Under the folding step of a ride-on pallet truck, four ribs carry a 150 kg rider and hinge the step to the truck; 800 ribs are needed a year. Seen from the hinge's axis, with Y toward the truck and Z up, the underside of the tread plate is at -30 and its rear edge at y = -325. The truck's upright skirt stands at y = 25 and can take the step's push. The hinge pin is 20 mm, with a head notched 16 mm below its axis for a keeper. Two 4 mm sensor leads cross the ribs side by side around (5, -46). Nothing may hang below -77, where a scanner looks out, and the step folds up 90 degrees. Shoes bring in water and grit.

A rider on the rear edge makes 1,470 N × 325 mm = 478 N m about the hinge. I don't want a separate stop for that, so each rib has a tail that bears on the skirt between 48 and 70 mm below the hinge. At a mean depth of 59 mm the push is 8.1 kN, or about 4 kN on each rib if one pair takes it all.

The rib is 15 mm S355. It is 40 mm deep from the hinge back to y = -90. Just behind the eye, at y = -21, two ribs see 1,470 × 304 / (2 × 15 × 40²/6) = 56 MPa. From y = -90 it tapers to 15 mm, as the moment falls, and ends 40 mm before the tread's edge. Its lower edge at -70 stays above the scanner's view.

It is laser-cut, with a 12 mm hole for the leads and an M5 thread for the keeper. The pin's hole is reamed in line after the ribs are welded to the tread.

The model, in build123d:

```python
"""Platform rib. Its tail bears on the skirt; the leads of mat and safety edge pass under its eye."""

from math import acos, atan2, cos, dist, pi, radians, sin
from build123d import *

CUT = Mode.SUBTRACT
SKIRT_Y = -190
PIN_D = 20
CHEEK_T = 15
KEEPER_R = 16
PLATFORM_PIVOT = (-215, 165)
TREAD_Y = -540
TREAD_Z = 140
TREAD_T = 5
RIM_H = 40
LEAD_LIFT = 16
LEAD_RUN = (-210, TREAD_Z - TREAD_T - LEAD_LIFT)
WAYS = {"X": (Plane.YZ, Vector(1, 0, 0)), "Y": (Plane.XZ, Vector(0, 1, 0)), "Z": (Plane.XY, Vector(0, 0, 1))}


def belt(*circles):
    """The outline of a belt laid anticlockwise round circles (u, v, radius); a plain (u, v) is a sharp corner."""
    circles = [(*c, 0)[:3] for c in circles]
    pairs = list(zip(circles, circles[1:] + circles[:1]))
    normals = [atan2(b[1] - a[1], b[0] - a[0]) - acos((a[2] - b[2]) / dist(a[:2], b[:2])) for a, b in pairs]
    on = lambda c, angle: Vector(c[0] + c[2] * cos(angle), c[1] + c[2] * sin(angle))
    edges = []
    for k, (a, b) in enumerate(pairs):
        if a[2]:
            wrap = (normals[k] - normals[k - 1]) % (2 * pi)
            edges.append(Edge.make_three_point_arc(on(a, normals[k - 1]), on(a, normals[k] - wrap / 2), on(a, normals[k])))
        edges.append(Edge.make_line(on(a, normals[k]), on(b, normals[k])))
    return Face(Wire(edges))


def disc(d, at=(0, 0)):
    return Face(Wire.make_circle(d / 2, Plane(origin=at)))


def slab(sketch, axis, a, b, mode=Mode.ADD, on=Location()):
    """Extrudes one or several sketches along an axis, from a to b; on shifts and turns the feature."""
    plane, way = WAYS[axis]
    faces = [on * Location(way * a) * plane.location * face for face in (sketch if isinstance(sketch, list) else [sketch])]
    extrude(faces, amount=b - a, dir=(on * Location(way)).position - on.position, mode=mode)


def holes(d, axis, points, a=-3000, b=3000, on=Location()):
    slab([disc(d, p) for p in points], axis, a, b, CUT, on)


def polar(radius, angle):
    return radius * cos(radians(angle)), radius * sin(radians(angle))


def lug(t, bore, *circles, keeper=None):
    """A lug across X with its eye at the origin; keeper is the angle at which the screw stands that keeps the pin from turning."""
    with BuildPart() as p:
        slab(belt(*circles), "X", -t / 2, t / 2)
        holes(bore, "X", [(0, 0)])
        if keeper is not None:
            holes(5, "X", [polar(KEEPER_R, keeper)])
    return p.part


y, z = PLATFORM_PIVOT
under = TREAD_Z - TREAD_T - z
with BuildPart() as p:
    add(lug(CHEEK_T, PIN_D, (0, 0, 21), (-21, under), (TREAD_Y + 40 - y, under), (TREAD_Y + 40 - y, under - 15), (-90, under - RIM_H), (SKIRT_Y - y, under - RIM_H), (SKIRT_Y - y, under - 18), (21, under), keeper=-90))
    holes(12, "X", [(LEAD_RUN[0] - y, LEAD_RUN[1] - z)])

result = p.part
```
